- It closes the back of a servo motor and carries rear bearing, brake and sensor cap. Datum: joint face to the housing, positive rearwards.
- Housing bore 91 mm, 1.5 mm O-ring cord. Four M4 tie screws at (28, 45) mm and its quarter turns reach 9.5 mm past the datum.
- M8 heads, 13 mm wide, on a 115 mm diagonal circle are driven past it.
- Bearing 15 × 35 × 11 mm, from −5 mm, must slide axially against a 1.7 mm high wave washer; 135 N radial.
- Brake: back face at −5 mm, bore 41 mm, three M4 on a 74 mm circle at 90, 210 and 330 degrees, 3 mm dowel at 30 degrees; 14 N m.
- Sensor cap: seat at 14.5 mm, pilot 36 mm, three M3 at 24 mm radius, same angles as the brake's. The 32 mm sensor enters to 12.5 mm, on a 1.6 mm spring.
- Two 5.3 mm lead sleeves with crimped contacts pass at (0, −35), in a grommet held by a 41 × 14 mm plate with two M3 screws at (±16, −35); earth screw M4 at 35 mm radius, 30 degrees.
- Splashes, 88 °C. 4,000 a year.

Everything behind the motor hangs on this piece, so one chucking turns spigot, brake face, 40.96 mm brake pilot and bearing seat. I cast it in A356 in a gravity die. Risers stand on the hub and on three 20 mm ribs, which also take the brake screws. Between the ribs a pocket leaves a 3.5 mm floor.

The bearing seat is 35.015 mm, so the ring can slide as the frame warms. An O-ring groove of 37.5 mm in that seat keeps the loose ring from creeping round.

The brake screws go right through, so their heads sit in 9 mm counterbores with room for sealing rings. Cap, earth and dowel holes are blind. The lead plate's two M3 holes break into the pocket, so its screws must go in with locking fluid, which seals their threads against splashes.

Cap, earth lug and lead plate share one raised pad, faced in one cut. The leads' window is 21 × 10 mm, wide enough for the contacts, with a 24 × 13 mm recess for a grommet's lip. The outline has the corner channels that the M8 heads and driver need.

CAD program (CadQuery, mm):

```python
"""Rear cover. z = 0 is the joint face to the housing, and z points rearwards.

Names that end in _Z are distances behind the motor's mounting face, which lies 169.5 mm in front of the joint face.
"""

import math
import cadquery as cq

WIDTH = 104
CAST_DRAFT = 2
CORE_DRAFT = 3
STOCK, CAST_R = 1, 1.5  # on cast faces that are machined; inside corners
LEAD_IN = 0.5
SLIP, FRAME_SLIP = 0.04, 0.07  # clearance of small and of large spigots, taken off the shaft
M3 = 3
M4 = 4
M4_CLEAR = 4.5
M3_CORE = 2.5
M4_CORE = 3.3
M3_PITCH, M4_PITCH = 0.5, 0.7
SEAL_GROOVE_W = 2
SEAL_GROOVE_DEPTH = 1.15
FLANGE_T, FLANGE_DIAGONAL = 12.5, 130
TIE_AT = (28, 45)
HOUSING_L = 157
CHANNEL_AT, CHANNEL_R, EDGE_R = 33.5, 5, 1  # the corner channels leave room for the mounting screws' heads and driver
REAR_BORE = 91
COVER_Z = FLANGE_T + HOUSING_L
BRAKE_PCD = 74
BRAKE_BACK_Z = 164.5
BRAKE_PILOT_D = 41
BRAKE_PILOT_H = 2
DOWEL_DEPTH = 5
DOWEL_HOLE = 2.98
DOWEL_ANGLE = 30
POST_ANGLES = (90, 210, 330)
LEAD_ANGLE = 270
COVER_T = 12.5
COVER_FLOOR, COVER_BOSS = 3.5, 2
COVER_POCKET, COVER_RIB = (44, 84), 20  # the screws' ribs are wide enough to carry the casting's risers
COVER_SPIGOT_L, REAR_RING_Z = COVER_Z - BRAKE_BACK_Z, 167.5
REAR_BEARING, REAR_BEARING_Z = (15, 35, 11), 164.5  # 6202
WAVE_WASHER = dict(bore=29, outer=34.6, sheet=0.4, high=1.7, waves=3)
REAR_SEAT_END_Z = REAR_BEARING_Z + REAR_BEARING[2] + WAVE_WASHER["high"]
CREEP_RING_Z, CREEP_GROOVE_D = 170, 37.5  # an O-ring keeps the floating outer ring from creeping
COVER_HOLE, BRAKE_SCREW_SEAT_Z, BRAKE_SCREW_RECESS = 24, 176.5, 9
GROMMET_AT, GROMMET_SLOT, GROMMET_SEAT, GROMMET_SEAT_DEPTH = 35, (21, 10), (24, 13), 1.7
LEAD_SCREW_PITCH = 32
LEAD_PAD = (44, 17)
EARTH_AT = 35
EARTH_ANGLE = 30
EARTH_BOSS_D = 10
EARTH_TAP = 7.5
CAP_Z = COVER_Z + COVER_T + COVER_BOSS
CAP_FLANGE_D = 55
CAP_PILOT_D = 36
CAP_PILOT_H = 2
CAP_RING_D = 40.5
CAP_SCREW_AT = 24
CAP_TAP = 6.5
RESOLVER_D = 32
RESOLVER_Z = 182
RESOLVER_SPRING = dict(bore=26.4, outer=31.6, sheet=0.4, high=1.6, waves=3)  # presses the stator to the cap's shoulder


def polar(radius, angle):
    return radius * math.cos(math.radians(angle)), radius * math.sin(math.radians(angle))


def slope(angle):
    return math.tan(math.radians(angle))


def level(z):
    """A workplane at height z."""
    return cq.Workplane("XY", origin=(0, 0, z))


def half_section(points):
    """The sketch that a round piece is revolved from; points are (diameter, z)."""
    return cq.Workplane("XZ").polyline([(d / 2, z) for d, z in points]).close()


def ring_groove(d, z):
    """An O-ring's groove in a spigot of diameter d, in the order of rising z."""
    root, near, far = d - 2 * SEAL_GROOVE_DEPTH, z - SEAL_GROOVE_W / 2, z + SEAL_GROOVE_W / 2
    return [(d - FRAME_SLIP, near), (root, near), (root, far), (d - FRAME_SLIP, far)]


TIE_POINTS = [(TIE_AT[0], TIE_AT[1]), (-TIE_AT[1], TIE_AT[0]), (-TIE_AT[0], -TIE_AT[1]), (TIE_AT[1], -TIE_AT[0])]
POST_POINTS = [polar(BRAKE_PCD / 2, a) for a in POST_ANGLES]
CAP_SCREW_POINTS = [polar(CAP_SCREW_AT, a) for a in POST_ANGLES]
EARTH_POINT = polar(EARTH_AT, EARTH_ANGLE)
DOWEL_POINT = polar(BRAKE_PCD / 2, DOWEL_ANGLE)
GROMMET_POINT = polar(GROMMET_AT, LEAD_ANGLE)
LEAD_SCREW_POINTS = [(side * LEAD_SCREW_PITCH / 2, -GROMMET_AT) for side in (1, -1)]


def body_outline():
    """The square with its four corner channels, shared by housing and rear cover."""
    inside = CHANNEL_AT + 1
    return (
        cq.Sketch()
        .rect(WIDTH, 2 * CHANNEL_AT)
        .rect(2 * CHANNEL_AT, WIDTH)
        .clean()
        .vertices(cq.selectors.BoxSelector((-inside, -inside, -1), (inside, inside, 1)))
        .fillet(CHANNEL_R)
        .reset()
        .vertices(">X or <X or >Y or <Y")
        .fillet(EDGE_R)
        .reset()
    )


def pockets(inner, outer, ribs):
    """A ring-shaped pocket, parted by ribs; each is (angle, width)."""
    ring = cq.Sketch().circle(outer / 2).circle(inner / 2, mode="s")
    for a, w in ribs:
        ring = ring.push([polar((inner + outer) / 4, a)]).rect(outer / 2, w, angle=a, mode="s").reset()
    return ring.clean().vertices().fillet(2.5).reset()


def cap_pad():
    """The outline of the seat of the cap, the earth lug and the lead plate; it is smooth all round."""
    seat, lug, blend, corner = CAP_FLANGE_D / 2, EARTH_BOSS_D / 2, 2, 5
    side, low = LEAD_PAD[0] / 2, -GROMMET_AT - LEAD_PAD[1] / 2

    # angles at which the blends of plate and lug touch the round seat
    plate_angle = math.degrees(math.acos((side + blend) / (seat + blend)))
    lug_angle = math.degrees(math.asin((lug + blend) / (seat + blend)))
    plate_end = -polar(seat + blend, plate_angle)[1]
    lug_start = polar(seat + blend, lug_angle)[0]

    def on_lug(along, across):
        return polar(math.hypot(along, across), EARTH_ANGLE + math.degrees(math.atan2(across, along)))

    return (
        level(COVER_T)
        .moveTo(corner - side, low)
        .lineTo(side - corner, low)
        .tangentArcPoint((side, low + corner), relative=False)
        .lineTo(side, plate_end)
        .tangentArcPoint(polar(seat, -plate_angle), relative=False)
        .tangentArcPoint(polar(seat, EARTH_ANGLE - lug_angle), relative=False)
        .tangentArcPoint(on_lug(lug_start, -lug), relative=False)
        .lineTo(*on_lug(EARTH_AT, -lug))
        .tangentArcPoint(on_lug(EARTH_AT, lug), relative=False)
        .lineTo(*on_lug(lug_start, lug))
        .tangentArcPoint(polar(seat, EARTH_ANGLE + lug_angle), relative=False)
        .tangentArcPoint(polar(seat, 180 + plate_angle), relative=False)
        .tangentArcPoint((-side, plate_end), relative=False)
        .lineTo(-side, low + corner)
        .tangentArcPoint((corner - side, low), relative=False)
        .close()
    )


def cover_casting():
    """The rear cover as it leaves the die, which parts at the joint face. The bearing's seat is cast solid: a riser stands on it."""
    end, top = -COVER_SPIGOT_L - STOCK, CAP_Z - COVER_Z + STOCK
    floor, nose = COVER_T - COVER_FLOOR, end - BRAKE_PILOT_H
    spigot, pilot, sink = REAR_BORE + 2 * STOCK, CAP_PILOT_D - 2 * STOCK, top - CAP_PILOT_H
    taper, boss = 2 * slope(CORE_DRAFT), BRAKE_PILOT_D + 2 * STOCK

    casting = level(-STOCK).placeSketch(body_outline()).extrude(COVER_T + STOCK, taper=CAST_DRAFT)
    casting = casting.union(
        half_section([(0, nose), (boss, nose), (boss + taper * BRAKE_PILOT_H, end), (spigot, end), (spigot + taper * COVER_SPIGOT_L, -STOCK), (0, -STOCK)]).revolve()
    )
    casting = casting.union(cap_pad().extrude(top - COVER_T, taper=5))
    back = casting.faces("|Z").filter(lambda f: abs(f.Center().z - COVER_T) < 0.01).val()
    casting = casting.newObject(back.innerWires()[0].Edges()).fillet(CAST_R)
    casting = casting.cut(half_section([(0, sink), (pilot - 0.3, sink), (pilot, top), (0, top)]).revolve())
    casting = (
        casting.edges("%CIRCLE")
        .filter(lambda e: abs(e.Center().z + STOCK) < 0.01 and abs(2 * e.radius() - spigot) < 2)
        .fillet(CAST_R)
    )

    ribs = [*[(a, COVER_RIB) for a in POST_ANGLES], (EARTH_ANGLE, 2 * M4)]  # screws and dowel end in ribs
    casting = casting.cut(level(end).placeSketch(pockets(*COVER_POCKET, ribs)).extrude(floor - end, taper=CORE_DRAFT))
    return casting.edges().filter(lambda e: abs(e.Center().z - floor) < 0.01).fillet(CAST_R)


def cover_turned():
    """The turned outlines of the rear cover: at the front, in the bearing's seat, and at the seats of cap and resolver."""
    end, top, spigot, seat, pilot = -COVER_SPIGOT_L, CAP_Z - COVER_Z, REAR_BORE - FRAME_SLIP, REAR_BEARING[1] + 0.015, BRAKE_PILOT_D - SLIP
    nose, near, far = end - BRAKE_PILOT_H, *(CREEP_RING_Z - COVER_Z + side * SEAL_GROOVE_W / 2 for side in (-1, 1))
    front = [(pilot - 2 * LEAD_IN, nose), (pilot, nose + LEAD_IN), (pilot, end), (spigot - 2 * LEAD_IN, end), (spigot, end + 0.9),
             *ring_groove(REAR_BORE, REAR_RING_Z - COVER_Z), (spigot, 0), (FLANGE_DIAGONAL, 0)]
    bore = [(seat + 2 * LEAD_IN, nose), (seat, nose + 2 * LEAD_IN), (seat, near), (CREEP_GROOVE_D, near), (CREEP_GROOVE_D, far), (seat, far), (seat, REAR_SEAT_END_Z - COVER_Z)]
    step = top - CAP_PILOT_H - 0.1
    sink = [(CAP_PILOT_D + 0.6, top), (CAP_PILOT_D, top - 0.3), (CAP_PILOT_D, step), (RESOLVER_D, step), (RESOLVER_D, RESOLVER_Z - RESOLVER_SPRING["high"] - COVER_Z)]
    return front, bore, sink


front, bore, sink = cover_turned()
top = sink[0][1]
cover = cover_casting().intersect(
    half_section([*front, (FLANGE_DIAGONAL, top), *sink, (COVER_HOLE, sink[-1][1]), (COVER_HOLE, bore[-1][1]), *bore[::-1]]).revolve()
)
cover = (
    cover.copyWorkplane(level(top))
    # O-ring groove under the cap
    .circle((CAP_RING_D + SEAL_GROOVE_W) / 2)
    .circle((CAP_RING_D - SEAL_GROOVE_W) / 2)
    .cutBlind(-SEAL_GROOVE_DEPTH)
    .pushPoints(TIE_POINTS)
    .hole(M4)
    # the brake screws' heads lie sunk, on sealing rings
    .copyWorkplane(level(COVER_T))
    .pushPoints(POST_POINTS)
    .cboreHole(M4_CLEAR, BRAKE_SCREW_RECESS, COVER_Z + COVER_T - BRAKE_SCREW_SEAT_Z)
    .copyWorkplane(level(-COVER_SPIGOT_L))
    .pushPoints([DOWEL_POINT])
    .circle(DOWEL_HOLE / 2)
    .cutBlind(DOWEL_DEPTH + 1)
    # tapped holes, drilled three pitches deeper
    .copyWorkplane(level(top))
    .pushPoints(CAP_SCREW_POINTS)
    .cboreHole(M3_CORE, M3, CAP_TAP, CAP_TAP + 3 * M3_PITCH)
    .pushPoints([EARTH_POINT])
    .cboreHole(M4_CORE, M4, EARTH_TAP, EARTH_TAP + 3 * M4_PITCH)
    .pushPoints(LEAD_SCREW_POINTS)
    .hole(M3, COVER_BOSS + COVER_FLOOR + 1)
    # the leads' window and the seat of the grommet's lip
    .pushPoints([GROMMET_POINT])
    .slot2D(*GROMMET_SEAT)
    .cutBlind(-GROMMET_SEAT_DEPTH)
    .pushPoints([GROMMET_POINT])
    .slot2D(*GROMMET_SLOT)
    .cutBlind(-(COVER_BOSS + COVER_FLOOR + LEAD_IN))
)

result = cover
```
